The forearm joins the elbow and wrist of a 210 kg robot, carries their motors, and sees up to 12.5 kNm at the elbow. From the elbow axis and the arm's middle plane: the elbow gearbox sits 125 mm to the right (264 mm spigot, 52 mm deep, sixteen M12 on 294 mm), and its motor 118 mm to the left (130 mm pilot, four M12 on 200 mm), with a 48 mm gear shaft across in oil; the wrist sits 720 mm ahead and 115 mm up (184 mm spigot, eighteen M8 on 204 mm, and on the same circle an 8 mm pin at 300° from the left that clocks it). Three wrist motors sit 200 mm behind, 68 mm round the wrist's axis at 0°, 120° and 240° from the left (80 mm pilots, four M6 on 100 mm), each driving a 30 mm shaft forward; two 50 mm stop buffers stand beside the gearbox and two M12 x 1.5 oil plugs below it, cable clamps outside with a harness bracket (two M8 40 mm apart, 225 mm ahead, 118 mm to the left and 78 mm up), and 50 are needed a year.

This piece hangs on the shoulder and elbow drives, so its mass counts twice. A356 sand casting, heat-treated, gives a light closed tube with all its seats in one piece, and its pattern can be altered.

The plain tube is about 225 mm across with 15 mm walls. Even the full elbow moment there gives 12.5 million Nmm / 487,000 mm³ = 26 MPa.

The gear shaft runs in its own cast tunnel, 56 mm inside and 76 mm outside, which keeps the oil away from the wrist drives. The lowest drive's axis passes 56 mm above the elbow axis, so 56 - 15 - 38 leaves 3 mm between shaft and tunnel.

One long core forms the tube and a second the tunnel. The rear wall is 22 mm thick, for the three motor pilots. Cast abutments back the stop buffers squarely. Two cast lugs hold the piece for milling and are cut off to stubs.

CAD program (build123d, mm):

```python
"""Forearm."""

import math
from bisect import bisect
from collections import namedtuple
from functools import cache
from itertools import accumulate
from build123d import *

FOREARM_Z = 115
RANGE = {"A1": (-185, 185), "A2": (-140, -5), "A3": (-120, 168), "A4": (-350, 350), "A5": (-125, 125), "A6": (-350, 350)}
OVERRUN = 2  # degrees from the end of the range of A1 to A3 to its buffer
X, Y, Z = Vector(1, 0, 0), Vector(0, 1, 0), Vector(0, 0, 1)
STOCK = 4  # machining stock on cast faces
SLIP = 0.05  # clearance of a pilot or a slip fit, taken off the shaft or added to the bore
LEAD = 0.5  # lead-in chamfer
SEAL_LEAD = (1.5, 2.6)  # lead-in of a bore that a seal enters, across and along; 30 degrees
PITCH = {3: 0.5, 4: 0.7, 5: 0.8, 6: 1, 8: 1.25, 10: 1.5, 12: 1.75, 14: 2, 16: 2, 20: 2.5, 24: 3}
FINE = 1.5  # pitch of the threads that hold oil or air, and of glands
Reducer = namedtuple("Reducer", "flange thick body spigot out carrier bore pilot bolts studs ring ratio kg")
RV3 = Reducer(320, 30, 264, 52, 52, 224, 50, 100, (16, 12, 294), (12, 16, 170), (120, 3), 240, 48)
RV4 = Reducer(222, 30, 186, 22, 55, 164, 52, 94, (18, 8, 204), (12, 8, 144), (105, 3), 50, 15)
Motor = namedtuple("Motor", "side length pilot circle screw lug shaft reach rotor sockets power kg")
BIG = Motor(176, 265, 130, 200, 12, 16, 32, 55, (108, 130), 54, "M40", 25)
SMALL = Motor(96, 245, 80, 100, 6, 10, 16, 40, (54, 135), 32, "M23", 8)
BUFFER_D, BUFFER_H = 50, 25


def polar(r, angle):
    return r * math.cos(math.radians(angle)), r * math.sin(math.radians(angle))


def circle_of(count, d, start=0):
    return [polar(d / 2, start + 360 * k / count) for k in range(count)]


def swung(points, angle, side):
    """Points along a line at an angle, and off it to one side."""
    return [tuple(Vector(u, side * v).rotate(Axis.Z, angle))[:2] for u, v in points]


def facing(at, way, x=None):
    """A plane at a point with its z along way; its x is the link's x where it can be, else the link's y."""
    way = Vector(way).normalized()
    x = Vector(x) if x is not None else Y if abs(way.X) > 0.99 else X
    return Plane(origin=at, x_dir=x - way * x.dot(way), z_dir=way)


def on(at, way, x=None):
    return Location(facing(at, way, x))


def spots(at, way, points):
    """Points of a pattern on the face at a place."""
    return [facing(at, way).from_local_coords((u, v, 0)) for u, v in points]


def rod(d, at, way, length, d2=None):
    """A cylinder or cone from a point along a direction."""
    if d2 is None:
        return Solid.make_cylinder(d / 2, length, facing(at, way))
    return Solid.make_cone(d / 2, d2 / 2, length, facing(at, way))


def block(x0, x1, y0, y1, z0, z1):
    return Solid.make_box(x1 - x0, y1 - y0, z1 - z0, Plane((x0, y0, z0)))


def polygon(points, radius=0):
    """A sketch through corner points, rounded by one radius."""
    area = sum(a[0] * b[1] - b[0] * a[1] for a, b in zip(points, [*points[1:], points[0]]))
    with BuildSketch(mode=Mode.PRIVATE) as shape:
        Polygon(*(points if area > 0 else points[::-1]), align=None)
        if radius:
            fillet(shape.vertices(), radius)
    return shape.sketch


def slot_shape(length, width, high, at):
    with BuildSketch(mode=Mode.PRIVATE) as outline:
        SlotOverall(length, width)
    return Solid.extrude(at * outline.face(), at.z_dir * high)


def spun(points, at=(0, 0, 0), way=Z, radius=0):
    """A solid of revolution through (radius, height) points; corners off the axis may be rounded."""
    face = polygon(points).face()
    if radius:
        face = face.fillet_2d(radius, [v for v in face.vertices() if v.X > 0 and points[0][1] != round(v.Y, 3) != points[-1][1]])
    return on(at, way) * Solid.revolve(Plane.XZ * face, 360, Axis.Z)


Cut = namedtuple("Cut", "kind at way d depth rough pitch tip lead run", defaults=(0, 0, 0, (LEAD, LEAD), None))


def faced(at, way, d, inner=0, high=STOCK):
    return [Cut("face", Vector(at), way, d, high, inner)]


def side_milled(at, out, way, wide, high, cutter=20):
    """A flat that looks toward out, cut with the side of a mill that comes from way."""
    run = out.cross(way) * wide
    return [Cut("side", Vector(at) + (out * cutter + way * high - run) / 2, way, cutter, high, run=run)]


def seat(at, way, d, depth, cored=0, lead=(LEAD, LEAD)):
    """An H7 bore with a lead-in."""
    return [Cut("seat", Vector(at), way, d, depth, cored, lead=lead)]


def drilled(points, way, d, depth, pointed=False):
    return [Cut("drill", Vector(p), way, d, depth, tip=0.3 * d * pointed) for p in points]


def reamed(points, way, d, depth):
    return [Cut("ream", Vector(p), way, d, depth) for p in points]


def tapped(points, way, d, depth, pitch=None):
    return [Cut("tap", Vector(p), way, d, depth, pitch=pitch or PITCH[d]) for p in points]


def oil_ways(plugs, depth):
    """Holes to an oil room, for taper plugs M12 x 1.5 to DIN 906 at (place, way out)."""
    return [c for at, way in plugs for c in drilled([at], way, 8, depth, True) + tapped([at], way, 12, 12, FINE)]


def buffer_seats(plane, r, off, ends):
    """Where the buffers stand, and their way out, for what swings about the plane's z between two ends (angle, side)."""
    return [(plane.from_local_coords(*swung([(r, off)], *end)), plane.origin - plane.from_local_coords(*swung([(0, 1)], *end))) for end in ends]


def buffer_faces(seats, way, above=0):
    return [c for at, out in seats for c in side_milled(at + way * above / 2, out, way, BUFFER_D + 30, BUFFER_D + 1 + above)]


def buffer_threads(seats):
    return [c for at, out in seats for c in tapped([at], out, 10, 18)]


def machine(cuts):
    """Takes faces, bores and holes out of the piece being built."""
    holes = []
    for c in cuts:
        if c.kind == "face":
            add(rod(c.d, c.at, c.way, c.depth + 1), mode=Mode.SUBTRACT)
            continue
        if c.kind == "back":
            add(rod(c.d, c.at, -c.way, c.depth) - rod(c.rough, c.at, -c.way, c.depth), mode=Mode.SUBTRACT)
            continue
        if c.kind == "side":
            add(slot_shape(c.run.length + c.d, c.d, c.depth, facing(c.at + c.run / 2, -c.way, c.run)), mode=Mode.SUBTRACT)
            continue
        r = c.d / 2
        mouth = [(r + c.lead[0], 1), (r + c.lead[0], 0), (r, -c.lead[1])] if c.kind == "seat" else [(r, 1)]
        core, past = (r - c.pitch / 2, 2 * c.pitch) if c.kind == "tap" else (r - 0.1, 1) if c.kind == "ream" else (0, 0)
        floor = [(core, -c.depth), (core, -c.depth - past)] if past else []
        tool = spun([(0, 1), *mouth, (r, -c.depth), *floor, (0, -c.depth - past - c.tip)], c.at, c.way)
        if c.kind in ("bore", "seat"):
            add(tool, mode=Mode.SUBTRACT)
        else:
            holes.append(tool)
    if holes:
        add(holes, mode=Mode.SUBTRACT)


def section(x, y0, y1, z0, z1, n, mid, slope):
    """The outline across X at x: y0 to y1 wide at height mid, z0 to z1 high. n (above, below): 2 an ellipse, 6 nearly square. Both halves lean in from mid by slope, the draft."""
    y, half, edges = (y0 + y1) / 2, (y1 - y0) / 2, []
    for high, power in zip((z1 - mid, z0 - mid), n):
        lean = min(slope * abs(high), 0.6 * half)
        turns = [k * math.pi / 400 for k in range(401)]
        rise = [abs(math.sin(t)) ** (2 / power) if 0 < k < 400 else 0 for k, t in enumerate(turns)]
        fine = [(y + (half - lean * r) * math.copysign(abs(math.cos(t)) ** (2 / power), math.cos(t)), mid + high * r) for t, r in zip(turns, rise)]
        run = [0, *accumulate(math.dist(a, b) for a, b in zip(fine, fine[1:]))]
        marks = [(bisect(run, s := run[-1] * k / 12) - 1, s) for k in range(1, 12)]
        points = [fine[0], *([a + (b - a) * (s - run[i]) / (run[i + 1] - run[i]) for a, b in zip(fine[i], fine[i + 1])] for i, s in marks), fine[-1]]
        ways = [Vector(0, -lean, way * high).normalized() * (run[-1] / 12) for way in (1, -1)]
        edges.append(Edge.make_spline([Vector(x, *p) for p in points], ways, parameters=list(range(13)), scale=False))
    return Wire(edges)


def rounded(row, depth, how):
    """Rows that close an end over depth, as a "dome" or as a "barrel" about the pull."""
    x, y0, y1, z0, z1, n, mid = row
    y, out = (y0 + y1) / 2, []
    for f in (0.12, 0.2, 0.3, 0.4, 0.5, 0.6, 0.7, 0.8, 0.87, 0.93, 0.97, 0.99, 1):
        fz = f if how == "dome" else 1 - (1 - f) ** 4 * 1.3
        out.append((x + depth * (1 - math.sqrt(1 - f * f)), y + (y0 - y) * f, y + (y1 - y) * f, mid + (z0 - mid) * fz, mid + (z1 - mid) * fz, n, mid))
    return out


def even(rows):
    """Rows at even steps, on curves that pass through the given ones and never overshoot them."""
    flat = [(*r[:5], *(r[5] if isinstance(r[5], tuple) else (r[5], r[5])), r[6]) for r in rows]
    steps = [math.hypot(b[0] - a[0], max(abs(v - u) for u, v in zip(a[1:5], b[1:5]))) for a, b in zip(flat, flat[1:])]
    rates = [[(v - u) / h for u, v in zip(a, b)] for a, b, h in zip(flat, flat[1:], steps)]
    slopes = [rates[0], *([2 * p * q / (p + q) if p * q > 0 else 0 for p, q in zip(a, b)] for a, b in zip(rates, rates[1:])), rates[-1]]
    out, count = [], min(max(round(sum(steps) / 30), 14), 40)
    for i in range(count):
        s, k = i * sum(steps) / (count - 1), 0
        while k < len(steps) - 1 and s > steps[k]:
            s, k = s - steps[k], k + 1
        t, h = s / steps[k], steps[k]
        r = [(1 + 2 * t) * (1 - t) ** 2 * a + t * (1 - t) ** 2 * h * p + t * t * (3 - 2 * t) * b + t * t * (t - 1) * h * q for a, b, p, q in zip(flat[k], flat[k + 1], slopes[k], slopes[k + 1])]
        out.append((*r[:5], (r[5], r[6]), r[7]))
    return out


def sculpted(rows, mid, at, wall=0, start=None, end=None, draft=2):
    """A smooth solid along the X of plane at, through rows (x, y0, y1, z0, z1, n) and parted at z = mid. start, end: (depth, how) closes that end. With wall: the room inside."""
    rows = [(*r, mid) for r in rows]
    if wall:
        near = [(rows[max(k - 1, 0)], rows[min(k + 1, len(rows) - 1)]) for k in range(len(rows))]
        rows = [(r[0], *(r[i] + wall * math.hypot(1, (b[i] - a[i]) / (b[0] - a[0])) * (1 if i % 2 else -1) for i in range(1, 5)), *r[5:]) for r, (a, b) in zip(rows, near)]
    for way, how in ((1, start), (-1, end)):
        first, rest = (rows[0], rows[1:]) if way > 0 else (rows[-1], rows[-2::-1])
        first = (first[0] + way * (wall if how else -bool(wall)), *first[1:])
        rows = ((rounded(first, way * max(how[0] - wall, 1), how[1]) if how else [first]) + rest)[::way]
    rows = even(rows)
    near = [(rows[max(k - 1, 0)], rows[min(k + 1, len(rows) - 1)]) for k in range(len(rows))]
    steep = [min(math.hypot(1, max(abs(b[1] - a[1]), abs(b[2] - a[2])) / (b[0] - a[0])), 4) for a, b in near]
    return Solid.make_loft([at * section(*r, math.tan(math.radians(draft)) * s) for r, s in zip(rows, steep)])


def drafted(u0, u1, v0, v1, low, high, at, radius=8, draft=2):
    """A pad with round corners that is widest on plane at, and leans in to both sides."""
    def outline(w):
        lean = abs(w) * math.tan(math.radians(draft))
        return at.offset(w) * polygon([(u0 + lean, v0 + lean), (u1 - lean, v0 + lean), (u1 - lean, v1 - lean), (u0 + lean, v1 - lean)], radius).wire()
    return Solid.make_loft([outline(w) for w in sorted({low, 0, high})], ruled=True)


def boss(points, low, high, at, radius=10, draft=1.5):
    """The same on any outline."""
    widest = polygon(points, radius).wire()
    return Solid.make_loft([at.offset(w) * widest.offset_2d(-0.1 - abs(w) * math.tan(math.radians(draft))) for w in sorted({low, 0, high})], ruled=True)


LENGTHWISE = Plane.XZ  # rows: x, z from, z to, -y from, -y to
LUG_W = 66
STOP_OUT = 36
STOP_Y = 26
A3_FACE = -125
LUG_STUB_L = 44
LUG_STUB_T = 16


def clamping_lug(at, out, reach):
    return drafted(-14, reach, -LUG_STUB_L / 2, LUG_STUB_L / 2, -LUG_STUB_T / 2, LUG_STUB_T / 2, facing(at, Y, out), 3)


FOREARM_WALL = 15
REAR_X = -200
REAR_T = 22
NOSE_X = 720
NOSE_BORE = 184
FOREARM = [(REAR_X - STOCK, 1, 229, -124, 96, (4, 2.4)), (-100, 0, 226, -118, 100, (3.4, 2.4)), (60, -12, 222, -110, 104, (2.8, 2.3)), (220, -6, 222, -108, 107, 2.3),
           (420, 2, 227, -112, 112, 2.1), (620, -1, 231, -116, 116, 2.05), (NOSE_X + STOCK, -1, 231, -115, 115, 2.05)]
A3_MOTOR_Y = 118
ELBOW_HUB = [(0, A3_FACE - STOCK), (162, A3_FACE - STOCK), (166, 0), (156, 70), (124, A3_MOTOR_Y + STOCK), (0, A3_MOTOR_Y + STOCK)]
SHAFT_R = 68  # the three wrist drives lie on this radius round A4
SHAFT_ANGLES = (0, 120, 240)
SHAFTS = [polar(SHAFT_R, a) for a in SHAFT_ANGLES]
WRIST_MOTORS = [Vector(REAR_X, y, FOREARM_Z + z) for y, z in SHAFTS]
*DOWELS, NOSE_DOWEL = circle_of(3, RV4.bolts[2], 60)  # two set the wrist's bearing plate on its housing, the third clocks it on the forearm
A3_ENDS = [(RANGE["A3"][1] + OVERRUN - 180, 1), (RANGE["A3"][0] - OVERRUN + 180, -1)]
A3_STOPS = buffer_seats(facing(Y * (A3_FACE - STOP_Y), -Y), RV3.flange / 2 + STOP_OUT, LUG_W / 2 + BUFFER_H, A3_ENDS)
A3_BOSS_ANGLE = (A3_ENDS[0][0] + A3_ENDS[1][0]) / 2
TOP_PADS, TOP_PAD_Z = (-165, 230, 560), 240
HARNESS_BRACKET_AT, HARNESS_BRACKET_SCREWS = Vector(225, A3_MOTOR_Y, 78), [(-20, 0), (20, 0)]
BRACKET_BOSSES = spots(HARNESS_BRACKET_AT, Y, HARNESS_BRACKET_SCREWS)
FOREARM_CUTS = [
    *faced((0, A3_FACE, 0), -Y, RV3.flange + 10, 240),
    *faced((0, A3_FACE + RV3.spigot + 3, 0), -Y, RV3.body - 14),
    *seat((0, A3_FACE, 0), -Y, RV3.body + 2 * SLIP, RV3.spigot + 3, cored=RV3.body - 14, lead=SEAL_LEAD),
    *tapped(spots((0, A3_FACE, 0), -Y, circle_of(RV3.bolts[0], RV3.bolts[2], 11.25)), -Y, 12, 28),
    *buffer_faces(A3_STOPS, -Y),
    *faced((0, A3_MOTOR_Y, 0), Y, 260),
    *seat((0, A3_MOTOR_Y, 0), Y, BIG.pilot + 2 * SLIP, 8, cored=54),
    *tapped(spots((0, A3_MOTOR_Y, 0), Y, circle_of(4, BIG.circle, 45)), Y, 12, 24),
    *[c for p in BRACKET_BOSSES for c in faced(p, Y, 36) + tapped([p], Y, 8, 18)],
    *faced((NOSE_X, 0, FOREARM_Z), X, 250, 160),
    *seat((NOSE_X, 0, FOREARM_Z), X, NOSE_BORE, 8, cored=NOSE_BORE - 8),
    *tapped(spots((NOSE_X, 0, FOREARM_Z), X, circle_of(RV4.bolts[0], RV4.bolts[2], 10)), X, 8, 24),
    *reamed(spots((NOSE_X, 0, FOREARM_Z), X, [NOSE_DOWEL]), X, 8, 13),
    *faced((REAR_X, 10, FOREARM_Z), -X, 330),
    *[c for p in WRIST_MOTORS for c in seat(p, -X, SMALL.pilot + SLIP, REAR_T + 2, cored=SMALL.pilot - 10) + tapped(spots(p, -X, circle_of(4, SMALL.circle, 45)), -X, 6, 16)],
]
FOREARM_CLAMPS = [(Vector(x, *polar(r, a)) + Z * FOREARM_Z, Vector(0, *polar(1, a))) for x, r, a in ((450, 114, 205), (280, 119, 290), (-60, 119, 125), (675, 115.5, 205))]
FOREARM_STUBS = [(Vector(-165, 0, -42), -X), (Vector(680, 0, -3), -Z)]
FOREARM_PLUGS = [(Vector(164 * x, A3_FACE + RV3.spigot + 4, 164 * z), Vector(x, 0, z)) for x, z in (polar(1, a) for a in (250, 300))]
FOREARM_JIG = [
    *[c for p, way in FOREARM_CLAMPS for c in tapped([p], way, 8, 26)],
    *tapped([(x, 0, TOP_PAD_Z) for x in TOP_PADS], Z, 12, 16),
    *oil_ways(FOREARM_PLUGS, 55),
    *buffer_threads(A3_STOPS),
]


@cache
def forearm_outside():
    with BuildPart() as forearm:
        add(sculpted(FOREARM, 0, LENGTHWISE))
        add(spun(ELBOW_HUB[:3] + [(0, 0)], way=Y))
        add(spun([(0, 0)] + ELBOW_HUB[2:], way=Y, radius=60))
        for inner, outer, off, high in ((164, 232, 50, STOP_Y + BUFFER_D / 2), (130, 196, 56, -5)):
            low_end, high_end = [swung([(inner, off), (outer, off)], *end) for end in A3_ENDS]
            add(boss([*low_end, polar(outer - 14, A3_BOSS_ANGLE), *high_end[::-1], polar(inner + 10, A3_BOSS_ANGLE)], 0, high - A3_FACE, LENGTHWISE))
        add([rod(56, (x, 0, TOP_PAD_Z - 26), Z, 26, 44) for x in TOP_PADS])
        add([rod(24, p + Y * STOCK, -Y, 26, 32) for p in BRACKET_BOSSES])
        add([clamping_lug(at, out, 10).split(facing(at, -out)) for at, out in FOREARM_STUBS])
    return forearm.part


@cache
def forearm_room():
    """The cored inside: open at the nose and at the three motor seats, with the A3 input's tunnel across it."""
    with BuildPart() as room:
        add(sculpted(FOREARM, 0, LENGTHWISE, FOREARM_WALL))
        add(block(REAR_X + REAR_T, NOSE_X - 36, -200, 200, -200, 300), mode=Mode.INTERSECT)
        add(spun([(0, -60), (146, -60), (146, 0), (138, 62), (112, 100), (0, 100)], way=Y))
        add(rod(RV3.flange + 4, (0, A3_FACE + RV3.spigot + 17, 0), -Y, 80), mode=Mode.SUBTRACT)
        add(rod(256, (0, A3_MOTOR_Y - 20, 0), Y, 60), mode=Mode.SUBTRACT)
        add([rod(30, p, -Y, 34) for p in spots((0, A3_MOTOR_Y, 0), Y, circle_of(4, BIG.circle, 45))], mode=Mode.SUBTRACT)
        add(rod(76, (0, -100, 0), Y, 220), mode=Mode.SUBTRACT)
        add(rod(NOSE_BORE - 6, (NOSE_X - 40, 0, FOREARM_Z), X, 50))
        add([rod(SMALL.pilot - 8, p + X * (REAR_T + 2), -X, REAR_T + 12) for p in WRIST_MOTORS])
    return room.part


def forearm_pocket():
    return rod(RV3.body - 2 * STOCK, (0, A3_FACE - STOCK - 1, 0), Y, RV3.spigot + 4, RV3.body - 13)


def forearm_tunnel():
    return rod(56, (0, -90, 0), Y, 225)


@cache
def make_forearm():
    with BuildPart() as forearm:
        add(forearm_outside())
        add(forearm_room(), mode=Mode.SUBTRACT)
        add(forearm_pocket(), mode=Mode.SUBTRACT)
        add(forearm_tunnel(), mode=Mode.SUBTRACT)
        machine(FOREARM_CUTS)
        machine(FOREARM_JIG)
    return forearm.part


result = make_forearm()
```
